Splash water must not get between a controller's aluminium box and its plastic end caps, and this part seals that joint, near warm metal and outdoors. The box's end is 48 x 28 mm with 2.5 mm corners and has walls 2 mm thick at the sides and 2.5 mm at top and bottom; four 2.9 mm tapping screws pass 21 mm across and 10.5 mm up and down from its centre, and draw the cap to 0.8 mm from the box. A rubber flange, 26 x 15 mm and centred 3 mm above the middle, has to pass through; 6,000 are needed a year.

EPDM stands weather and warmth, and a flat shape can be cut from sheet on a cheap steel-rule die. The sheet is 1 mm thick, so a gap of 0.8 mm squeezes it by a fifth.

The outline is that of the box's end. The window is 34 x 22 mm. That leaves a land of 3 mm at top and bottom, which covers the 2.5 mm wall, and of 7 mm at the sides, where the screws pass. The rubber flange reaches 10.5 mm above centre and clears the window's edge by 0.5 mm. The screw holes are 1.8 mm, smaller than the screws' core of about 2.1 mm, so that the rubber grips the core all round. Holes of 2.8 mm would be smaller than the thread but larger than the core. The thread rises 1.1 mm a turn, more than the 0.8 mm of squeezed rubber, so on part of the way round no thread would meet the hole's edge, and a gap of some 0.35 mm would be left beside the core, which the squeeze can't be trusted to fill: water could follow the threads. On its way through, the 2.9 mm thread stretches the smaller hole by some 60%, which EPDM stands.

The part in build123d (millimetres):

```python
"""Cap gasket."""

from build123d import *

CASE_W = 48
CASE_H = 28
CASE_R = 2.5
PORT_Y = 21
PORT_Z = 10.5
GASKET_T = 1
GASKET_WINDOW = (34, 22)
GASKET_HOLE = 1.8  # smaller than the screws' 2.1 core, which the rubber grips
PORTS = [(y * PORT_Y, z * PORT_Z) for y in (-1, 1) for z in (-1, 1)]

with BuildPart() as gasket:
    with BuildSketch():
        RectangleRounded(CASE_W, CASE_H, CASE_R)
        RectangleRounded(*GASKET_WINDOW, 2, mode=Mode.SUBTRACT)
        with Locations(*PORTS):
            Circle(GASKET_HOLE / 2, mode=Mode.SUBTRACT)
    extrude(amount=GASKET_T)

result = gasket.part
```
